In a drone's body, two laminate plates 3 mm thick lie 56 mm apart. A splayed landing leg is screwed under the lower plate, and a hard landing turns its socket with 35 N m in the vertical plane across the craft, or 70 N m when only two legs touch first. We want a part between the plates that lets both share this. With x outward and y along the craft from the leg's axis, three M4 x 16 cap screws pass down at (-4.5, 14), (-4.5, -14) and (-17, 0) into the socket, where they need 7 mm of thread. From above, two M4 x 12 screws come through the top plate at x = -7.5 and 3.5, on y = 0. The space is damp. 1,200 a year.

A thin plate is weak against twisting out of its plane but strong edgeways. Tied together 59 mm apart, middle to middle, the two plates turn 35 N m into about 590 N along each.

The post is therefore a deep web on a foot. The web is 20 mm long in the direction of the moment, 8 mm thick and 56 mm tall. Just above the foot, 51.5 mm below the top plate's middle, its section with rounded corners sees 590 N × 51.5 mm / 502 mm³ = 61 MPa, and 122 MPa at 70 N m, well below the yield of 6061-T6.

The foot is 6 mm thick: 16 mm of screw less 3 mm of plate and 7 mm of thread. It spreads round the three screws, and the web leaves room for their heads and a key from above. Two M4 threads, 10 mm deep, take the top plate's screws.

Web, foot and upper threads are all milled from above; then the underside is faced and drilled. Anodising finishes it.

The part in build123d (millimetres):

```python
"""Leg post. Stands on the leg's screws and reaches the top plate, so that both plates take the splayed leg's moment edgeways."""

import math
from typing import NamedTuple
from build123d import *

PLATE_GAP = 56
SOCKET_SCREWS = [(-4.5, 14), (-4.5, -14), (-17, 0)]  # on the plate, from the leg's axis
LEG_POST_FOOT, LEG_POST_WEB, LEG_POST_SCREWS = 6, (-12, 8, 8), (-7.5, 3.5)  # foot; web from, to and thick; screws in the top plate
Z = Vector(0, 0, 1)
PITCH = {3: 0.5, 4: 0.7, 5: 0.8, 6: 1}
CLEAR = {3: 3.4, 4: 4.5, 5: 5.5}


class Drilling(NamedTuple):
    """A hole: kind is plain, reamed, tapped, spot (a flat spot face) or dimple; depth is that of its full diameter or thread."""
    at: tuple
    way: Vector
    d: float
    depth: float
    kind: str = "plain"
    through: bool = True

    @property
    def core_depth(self):
        return self.depth + (0 if self.through or self.kind != "tapped" else 3 * PITCH[self.d])

    def solid(self):
        if self.kind == "dimple":
            return Solid.make_cone(self.d / 2, 0, self.d / 2, Plane(self.at, z_dir=self.way))
        hole = Solid.make_cylinder(self.d / 2, self.depth, Plane(self.at, z_dir=self.way))
        if self.core_depth > self.depth:
            return hole.fuse(Solid.make_cylinder((self.d - PITCH[self.d]) / 2, self.core_depth, Plane(self.at, z_dir=self.way)))
        return hole


def holes(drillings):
    return [h.solid() for h in drillings]


def belt(*wheels):
    """The face inside a taut band round circles (x, y, r), anticlockwise; r below 0 is a hollow, 0 a corner."""
    runs, edges = [], []
    for (x0, y0, r0), (x1, y1, r1) in zip(wheels, wheels[1:] + wheels[:1]):
        a = math.atan2(y1 - y0, x1 - x0) - math.acos((r0 - r1) / math.hypot(x1 - x0, y1 - y0))
        out = Vector(math.cos(a), math.sin(a))
        runs.append((Vector(x0, y0) + out * r0, Vector(x1, y1) + out * r1))
    for (p, q), (after, _) in zip(runs, runs[1:] + runs[:1]):
        edges.append(Edge.make_line(p, q))
        if (after - q).length > 1e-6:
            edges.append(Edge.make_tangent_arc(q, (q - p).normalized(), after))
    return Face(Wire(edges))


LEG_POST_HOLES = [*(Drilling((x, y, 0), Z, CLEAR[4], LEG_POST_FOOT) for x, y in SOCKET_SCREWS), *(Drilling((x, 0, PLATE_GAP), -Z, 4, 10, "tapped", False) for x in LEG_POST_SCREWS)]

inner, outer, thick = LEG_POST_WEB
with BuildPart() as part:
    with BuildSketch():
        add(belt(*((x, y, 4.5) for x, y in (SOCKET_SCREWS[0], SOCKET_SCREWS[2], SOCKET_SCREWS[1])), (outer, -thick / 2, 3), (outer, thick / 2, 3)))
    extrude(amount=LEG_POST_FOOT)
    with BuildSketch():
        with Locations(((inner + outer) / 2, 0)):
            RectangleRounded(outer - inner, thick, 2)
    extrude(amount=PLATE_GAP)
    add(holes(LEG_POST_HOLES), mode=Mode.SUBTRACT)

result = part.part
```
